This shaft carries the wheel dresser on a grinder's head. It swings an arm with a star cutter under the wheel through 135°, and rises 25 mm as the wheel wears.

Heights are from its lower end, set for a new wheel. The arm's hub, bored 32 mm, takes 0 to 25, with a 6 mm cross pin at 12.5. The head has a 50 mm bore from 384 to 534, then a 25 mm bore up to 692. There a hand lever sits, bored 25 mm up to 763, with a 6 mm cross pin at 704 to turn the shaft. A captive nut on the lever, M20 x 1.5 from 774 to 804, lifts it. The roof above is at 857. An 8 mm spring ball at 632 must hold the shaft parked at any height. Parked, the arm points to the front; the ball presses from that side, and both pins lie square to it.

Allow 200 N down on the cutter, 200 mm off the axis. Expect spray and grit. 40 a year.

Stiffness sets the thick part. 200 N at 200 mm tilts the free 360 mm below the bore by 40,000 x 360 / (210,000 x 305,800) = 0.00022 rad, or 0.045 mm at the cutter. A 25 mm shaft would give sixteen times as much.

The shaft is turned from C45 and ground to 49.96 and 24.96 mm, 0.04 mm under its bores. The shoulder lies at 507 and the top at 830. Raised by 25 mm, each still has 2 mm of room. The lower end is 32.04 mm, pressed into the arm and cross-drilled for a 6 mm pin.

A through slot, 6.1 mm wide and 31.1 mm long, lets the lever's pin turn the shaft while it rises, and stops it at both ends of the 25 mm. The thread runs from 737 to 830, so the nut has full grip throughout and feeds 1.5 mm a turn. The ball parks on the edges of a shallow slot, 5 mm wide and 39 mm long, at every height.

The model, in OpenSCAD:

```openscad
// Dresser shaft. It hangs from its nut, which feeds the cutter up to the wheel; the lever's pin swings it by a slot.

$fn = 96;

WHEEL_WEAR = 25;  // head and dresser follow the wheel this far; then the segments are lowered onto packing
BARREL_Z = 1392;
POCKET_Z = [1700, 1865];
DRESSER_Z = 1008;
LEVER_Z = POCKET_Z[0] - DRESSER_Z;
LEVER_HUB = [46, 55];
DRESSER_D = 50;
DRESSER_BOSS = [76, 150];
STEM_D = 20;
STEM_THREAD = [LEVER_Z + 45, LEVER_Z + 138];
PARK_SLOT = [5, 14, 10];  // the parking slot's width, its length without the 25 of wear, and its floor's distance from the axis
PIN_SLOT = 6.1;
DRESSER_DETENT = LEVER_Z - 60;
DRESSER_PINS = [12.5, LEVER_Z + 12];

function slot_span(middle, length) = [middle - length / 2 - WHEEL_WEAR, middle + length / 2];

PIN_SPAN = slot_span(DRESSER_PINS[1], PIN_SLOT);
PARK_SPAN = slot_span(DRESSER_DETENT, PARK_SLOT[1]);

// A turned body with a chamfer of edge on each outer corner.
module shaft(edge) {
    foot_r = 32.04 / 2;
    foot_top = 25;
    body_r = (DRESSER_D - 0.04) / 2;
    body_top = BARREL_Z + DRESSER_BOSS[1] - DRESSER_Z - WHEEL_WEAR - 2;
    neck_r = 24.96 / 2;
    neck_top = LEVER_Z + LEVER_HUB[1] - WHEEL_WEAR - 1;
    stem_r = STEM_D / 2;
    stem_top = STEM_THREAD[1];

    rotate_extrude()
        polygon([
            [0, 0],
            [foot_r - edge, 0], [foot_r, edge],
            [foot_r, foot_top],
            [body_r - edge, foot_top], [body_r, foot_top + edge],
            [body_r, body_top - edge], [body_r - edge, body_top],
            [neck_r, body_top],
            [neck_r, neck_top - edge], [neck_r - edge, neck_top],
            [stem_r, neck_top],
            [stem_r, stem_top - edge], [stem_r - edge, stem_top],
            [0, stem_top]
        ]);
}

module cross_hole(z, d = 6) {
    translate([0, 0, z])
        rotate([0, 90, 0])
            cylinder(d = d, h = 60, center = true);
}

// An upright slot with round ends, cut along y.
module slot(width, zs, ys) {
    hull()
        for (z = [zs[0] + width / 2, zs[1] - width / 2])
            translate([0, ys[0], z])
                rotate([-90, 0, 0])
                    cylinder(d = width, h = ys[1] - ys[0]);
}

difference() {
    shaft(edge = 1);
    cross_hole(DRESSER_PINS[0]);
    rotate([0, 0, 90])
        slot(PIN_SLOT, PIN_SPAN, [-13, 13]);
    slot(PARK_SLOT[0], PARK_SPAN, [-13, -PARK_SLOT[2]]);  // the plunger parks it here
}
```
